Please design the suspension piece for our robot heads. Three of them carry each head below a roof plate, and 120 are needed a year.

The roof plate is 8 mm stainless, and its flat underside is the datum. The head's rim lies 147 mm below it. The rim is 8 mm thick, with a 17.5 mm hole at each point for an M16 x 30 screw that goes in from below. The head must come off again for repair; the roof plate never does.

Worst case for one piece is 800 N downward together with 200 N sideways at the rim, reversing with each robot move. The space between plate and rim is open, and gets hot water and foam every night.

This is a 147 mm spacer that pulls, pushes and must not sway. I turn it from 30 mm stainless 304 bar, with both ends faced in the lathe so that the head hangs level. A plain round post has no ledge where water can stand.

The top is welded to the roof plate. The bottom has a blind M16 thread, 28 mm deep. The screw passes the 8 mm rim and enters 22 mm, so it tightens before it reaches the end of the thread. Being blind doesn't keep water out, because the rim's hole leaves 0.75 mm round the screw and the screw's head has no seal. So the screw goes in with medium-strength food-grade thread locker, which fills the thread and still lets the head come off.

The diameter leaves 7 mm of wall round the thread. Sideways, 200 N x 147 mm on 2,650 mm³ gives 11 MPa at the weld, and the post itself bends by about 0.03 mm. Both ends have a 0.5 mm chamfer.

CAD program (build123d, mm):

```python
"""Hanger. z = 0 is its threaded lower end, on the rim; its top, at z = 147, meets the roof plate's underside."""

from build123d import *

Z = Vector(0, 0, 1)
CUT = Mode.SUBTRACT
STANDING = (Align.CENTER, Align.CENTER, Align.MIN)
PITCH = {3: 0.5, 4: 0.7, 5: 0.8, 6: 1, 8: 1.25, 10: 1.5, 12: 1.75, 16: 2, 20: 2.5}
LEAD = 0.5  # lead-in chamfer
BRIDGE_T = 8
BRIDGE_TOP = 2485
HANGER_D = 30
HANGER_THREAD = 28
SHOULDER_Z = 2062
DRUM_TOP = 260
RIM_T = 8
RIM_TOP = DRUM_TOP + RIM_T
HANGER_L = BRIDGE_TOP - BRIDGE_T - SHOULDER_Z - RIM_TOP


def profile(points, plane=Plane.XY):
    """A closed outline; a point's third number rounds that corner."""
    if sum(a[0] * b[1] - a[1] * b[0] for a, b in zip(points, points[1:] + points[:1])) < 0:
        points = points[::-1]
    with BuildSketch(plane) as outline:
        Polygon(*[p[:2] for p in points], align=None)
        for p in points:
            if len(p) > 2:
                fillet(outline.vertices().sort_by_distance((p[0], p[1], 0))[0], p[2])
    return outline.sketch


def boss(at, along, d, length, mode=Mode.ADD):
    with Locations(Plane(origin=at, z_dir=along)):
        Cylinder(d / 2, length, align=STANDING, mode=mode)


def hole(at, along, d, depth):
    boss(at, along, d, depth, CUT)


def tapped(at, along, m, depth):
    """A blind thread, with its core hole three pitches deeper."""
    hole(at, along, m, depth)
    hole(at, along, round(m - PITCH[m], 1), depth + 3 * PITCH[m])


def turned(rows, mode=Mode.ADD):
    revolve(profile(rows, Plane.XZ), Axis.Z, mode=mode)


def ring_rows(bore, d, z0, z1, edge=LEAD):
    return [(bore / 2, z0), (d / 2 - edge, z0), (d / 2, z0 + edge), (d / 2, z1 - edge), (d / 2 - edge, z1), (bore / 2, z1)]


with BuildPart() as p:
    turned(ring_rows(0, HANGER_D, 0, HANGER_L))
    tapped((0, 0, 0), Z, 16, HANGER_THREAD)

result = p.part
```
